- Carries a five-valve amplifier on a cabinet's floor. It must be earthed and let 55 W of heat rise.
- Datum: middle of its footprint, on the floor; mm.
- Board 124 × 200, centred at (0, −5), with 10 high sockets on top; it hangs on spacers 20 long. Screws: (±57, 90), (±57, −100), (−26, −42), (23, −42).
- Valves, 21 across, rise through at (34, −79), (−26, −79), (−42, −33), (−10, −33), (38, −33).
- Reached from above: trimmer (−1, −71), fuses (48, 7) and (2, 0).
- On top: transformers of 1.1 and 0.52 kg, M3 screws at (24, 23), (24, 101) and (−38, 29), (−38, 95). Their leads drop at (24, 0) and (−38, 0).
- Earth screw: (60, 70).
- Floor screws: (±80, ±90).
- The next unit stands 90 from the middle.
- 60 a year.

Sheet steel earths well and carries the transformers, and at this number a laser and a press brake need no tool. One blank of 1.5 mm DC01, zinc-plated, is folded to a hat: a deck 140 mm wide and 220 mm long, two walls, and 16 mm feet that take the floor screws. At 172 mm overall it keeps 4 mm from the next unit.

It is 42 mm high. Under the deck come 20 mm of spacers, which clear the sockets, and the 1.6 mm board. That leaves 19 mm of air above the floor for the solder side. Both ends stay open for air and leads.

The valve holes are 24 mm, so warm air rises through a 1.5 mm ring round each valve. The leads pass grommets in 16 mm holes.

Eleven M3 clinch nuts are pressed into the deck, because no spanner gets between board and sheet. The transformers' 16 N over 137 mm, carried by half the deck's length, bend it with only about 13 MPa.

The part in build123d (millimetres):

```python
"""Amplifier chassis."""

import math
from build123d import *

DOWN = (Align.CENTER, Align.CENTER, Align.MAX)
X, Y, Z = Vector(1, 0, 0), Vector(0, 1, 0), Vector(0, 0, 1)
BOTH = (-1, 1)


def aim(point, way, across=None):
    """A frame at point whose z runs along way; for a screw, way points from the tip to the head."""
    return Location(Plane(origin=point, z_dir=way, x_dir=across))


def seen(place, frames):
    """Frames as the piece at place sees them."""
    return [place.inverse() * frame for frame in frames]


REAR = 250
BASE_TOP = 190
SILL_T = 15
SILL_IN = REAR - SILL_T
GRILLE_Y = -263
GRILLE_LEAN = 4.5
GRILLE = Pos(0, GRILLE_Y, BASE_TOP + 0.4) * Rot(90 + GRILLE_LEAN, 0, 0)  # y up the cloth, z toward the viewer
CLOTH_FACE = -2
CLOTH_T = 1
BAFFLE_T = 12
BAFFLE_BACK = CLOTH_FACE - CLOTH_T - BAFFLE_T
COIN_AT = (142, 175)
COIN_PLATE_T = 1.5
COIN_SCREW_PITCH = (38, 108)
TESTER = (12, 100, 104)
COVER = (92, 100, 36)
COVER_X = -167
COVER_T = 1
COVER_STUD = (22, 35)
DECK_T = 9
FLOOR_TOP = 464
FLOOR_UNDER = FLOOR_TOP - DECK_T
GUIDE_T = 2
GUIDE_GAP = 5
GUIDE_REAR = 146
GUIDE_UNDER = FLOOR_UNDER - GUIDE_GAP - GUIDE_T
CLINCH = {3: (6.3, 1.5, 4.2), 4: (7.9, 2, 5.4)}  # self-clinching nuts by thread: body, its height, and the sheet's hole
BOARD_T = 1.6
CHASSIS, CHASSIS_T, CHASSIS_FOOT = (140, 220, 42), 1.5, 16
AMPLIFIER = Pos(-125, -50, BASE_TOP) * Rot(0, 0, 180)  # valves toward the door
AMP_BOARD, AMP_BOARD_Y, AMP_SPACER = (124, 200), -5, 20
VALVE_AT = [(34, -74), (-26, -74), (-42, -28), (-10, -28), (38, -28)]
AMP_POSTS = [(-26, -37), (23, -37)]  # back the board up where the valves are pushed in
VALVE_HOLE = 24
VOLUME_AT = (-1, -66)
FUSE_AT = [(48, 12), (2, 5)]
VOLUME_HOLE = 14
FUSE_HOLE = 19
SLEEVE_GROMMET = (16, 12, 19, 2)
AMP_PADS = {"input": (46, -91), "supply": (24, 5), "output": (-38, 5)}
BOARD_INSET = 5
MAINS_CORE = (66, 56, 32)
OUTPUT_CORE = (54, 46, 22)
CORE_FOOT_T = 1.5
MAINS_TRANSFORMER = AMPLIFIER * Pos(24, 62, CHASSIS[2]) * Rot(0, 0, 90)
OUTPUT_TRANSFORMER = AMPLIFIER * Pos(-38, 62, CHASSIS[2]) * Rot(0, 0, 90)
COIN = GRILLE * Pos(*COIN_AT, CLOTH_FACE)
MAINS_COVER = aim((COVER_X, SILL_IN, BASE_TOP), -Y, X)  # y up, z off the sill
AMP_BOARD_AT = AMPLIFIER * Pos(0, AMP_BOARD_Y, CHASSIS[2] - CHASSIS_T - AMP_SPACER - BOARD_T)


def board_holes(size):
    return [Pos(s * (size[0] / 2 - BOARD_INSET), t * (size[1] / 2 - BOARD_INSET), 0) for s in BOTH for t in BOTH] + [Pos(*at) for at in AMP_POSTS if size == AMP_BOARD]


def transformer_feet(place, core):
    return [place * Pos(s * (core[0] / 2 + 6), 0, CORE_FOOT_T) for s in BOTH]


def lifted(frames, rise):
    return [frame * Pos(0, 0, rise) for frame in frames]


def behind(frames, depth):
    """Frames that face the other way, that far down."""
    return [frame * Rot(180, 0, 0) for frame in lifted(frames, -depth)]


CLEAR = {2.2: 2.5, 2.5: 2.8, 2.9: 3.2, 3: 3.4, 3.5: 3.8, 4: 4.5, 4.2: 4.5}
THIN_WASHER_T = 0.5
NUT_H = 2.4
COIN_SCREWS = 3, 20, [COIN * Pos(s * COIN_SCREW_PITCH[0] / 2, t * COIN_SCREW_PITCH[1] / 2, COIN_PLATE_T) for s in BOTH for t in BOTH]
CHASSIS_SCREWS = 3.5, 13, [AMPLIFIER * Pos(s * (CHASSIS[0] / 2 + CHASSIS_FOOT / 2 + 2), t * (CHASSIS[1] / 2 - 20), CHASSIS_T) for s in BOTH for t in BOTH]
AMP_BOARD_SCREWS = 3, 25, [AMP_BOARD_AT * hole * Rot(180, 0, 0) for hole in board_holes(AMP_BOARD)]
CORE_SCREWS = 3, 5, transformer_feet(MAINS_TRANSFORMER, MAINS_CORE) + transformer_feet(OUTPUT_TRANSFORMER, OUTPUT_CORE)
COIN_WASHERS = [COIN * aim((p.X, p.Y, BAFFLE_BACK - CLOTH_FACE), -Z, -X) for p in [frame.position for frame in seen(COIN, COIN_SCREWS[2])]]
EARTH_STUDS = [AMPLIFIER * aim((60, 70, CHASSIS[2]), Z, -Y), aim((-80, GUIDE_REAR - 14, GUIDE_UNDER), -Z, Y), COIN * aim((-TESTER[0] / 2, 43, -70), -X, -Y),
               COIN_WASHERS[0] * Pos(0, 0, THIN_WASHER_T + NUT_H),
               MAINS_COVER * aim((*COVER_STUD, COVER[2] - COVER_T), -Z, -X)]  # on the chassis, the guide plate, the tester, a bolt of the coin plate and the mains cover
CHASSIS_NUTS = behind(AMP_BOARD_SCREWS[2], BOARD_T + AMP_SPACER + CHASSIS_T) + behind(CORE_SCREWS[2], CORE_FOOT_T + CHASSIS_T) + behind(EARTH_STUDS[:1], CHASSIS_T)


def drill(frames, d, depth):
    """Holes that run down from each frame."""
    with Locations(*frames):
        Cylinder(d / 2, depth, align=DOWN, mode=Mode.SUBTRACT)


def clearances(place, *groups):
    for d, length, frames in groups:
        drill(seen(place, frames), CLEAR[d], length)


def strip(points, t, radius, plane=Plane.XZ):
    """The section of a sheet of thickness t, bent along points with that inside radius."""
    with BuildSketch(plane) as sketch:
        with BuildLine():
            FilletPolyline(*points, radius=radius + t / 2)
            offset(amount=t / 2, side=Side.BOTH, closed=True, kind=Kind.INTERSECTION)
        make_face()
        for end, inner in ((points[0], points[1]), (points[-1], points[-2])):
            run = Vector(end) - Vector(inner)
            with Locations(Location(end, math.degrees(math.atan2(run.Y, run.X)))):
                Rectangle(t, 2 * t, align=(Align.MIN, Align.CENTER), mode=Mode.SUBTRACT)
    return sketch.sketch


CHASSIS_GROMMETS = [AMPLIFIER * Pos(x, AMP_BOARD_Y + y, CHASSIS[2]) for x, y in (AMP_PADS["output"], AMP_PADS["supply"])]

(w, d, h), t = CHASSIS, CHASSIS_T
x = (w - t) / 2
with BuildPart() as chassis:
    extrude(strip([(-w / 2 - CHASSIS_FOOT, t / 2), (-x, t / 2), (-x, h - t / 2), (x, h - t / 2), (x, t / 2), (w / 2 + CHASSIS_FOOT, t / 2)], t, t), amount=d / 2, both=True)
    drill([Pos(x, AMP_BOARD_Y + y, h) for x, y in VALVE_AT], VALVE_HOLE, t)
    drill([Pos(VOLUME_AT[0], AMP_BOARD_Y + VOLUME_AT[1], h)], VOLUME_HOLE, t)  # the gain is preset from above, on the bench
    drill([Pos(x, AMP_BOARD_Y + y, h) for x, y in FUSE_AT], FUSE_HOLE, t)  # the fuses are changed from above
    drill(seen(AMPLIFIER, CHASSIS_GROMMETS), SLEEVE_GROMMET[0], t)
    drill(seen(AMPLIFIER, CHASSIS_NUTS), CLINCH[3][2], t)
    clearances(AMPLIFIER, CHASSIS_SCREWS)

result = chassis.part
```
